- Keeps the two long rails of a sprayer's frame from sliding lengthwise past each other.
- The rails are parallel steel hollow sections, 250 mm high with 8 mm walls. Their facing sides are 400 mm apart.
- When the wheels of one side pull alone, the rails shear against each other with up to 28 kN, in either direction. One piece must be able to take all of it.
- Measured up from the rails' underside, hoses fill the space between them from 120 mm on.
- The shorter of the two bays where it goes is 555 mm long, between a cross tube and a cross wall.
- Outdoors, with mud and spray.
- 80 a year.

A diagonal turns the shear into plain push and pull, where a square cross tube would have to bend. I let it run 440 mm along the rails over the 400 mm gap. With its slanted ends it then takes 529 mm of the 555 mm bay, which leaves room to weld.

The force along it is 28 × 595/440 = 38 kN. A 60 × 60 × 4 mm hollow section has 855 mm², so it sees 44 MPa, far below the yield of S355. At 595 mm long it is too stocky to buckle at that load. Its height of 60 mm fits under the hoses.

Both ends are sawn at the same 47.7°, parallel to each other, and welded all round to the rails. The piece needs no holes and no other work, and it fits either way round.

The part in OpenSCAD (millimetres):

```openscad
// Brace.

$fn = 96;

RAIL_W = 100;
RAIL_X = 250;
RAIL_IN = RAIL_X - RAIL_W / 2;
BRACE = 60;
BRACE_T = 4;
BRACE_RUN = 440;

module rounded_rectangle(w, h, r) {
    offset(r) square([w - 2 * r, h - 2 * r], center = true);
}

// The section of a rectangular hollow section, EN 10219.
module hollow(w, h, wall) {
    difference() {
        rounded_rectangle(w, h, 2 * wall);
        rounded_rectangle(w - 2 * wall, h - 2 * wall, wall);
    }
}

// A sawn hollow section along z, with mitres about y.
module tube(w, h, wall, length, start = 0, end = 0) {
    intersection() {
        translate([0, 0, -w]) linear_extrude(length + 2 * w) hollow(w, h, wall);
        rotate([90, 0, 0]) linear_extrude(2 * h, center = true) polygon([
            [-w, -w * tan(start)],
            [w, w * tan(start)],
            [w, length + w * tan(end)],
            [-w, length - w * tan(end)]
        ]);
    }
}

BRACE_MITRE = atan2(BRACE_RUN, 2 * RAIL_IN);

module brace() {
    tube(BRACE, BRACE, BRACE_T, norm([BRACE_RUN, 2 * RAIL_IN]), BRACE_MITRE, BRACE_MITRE);
}

brace();
```
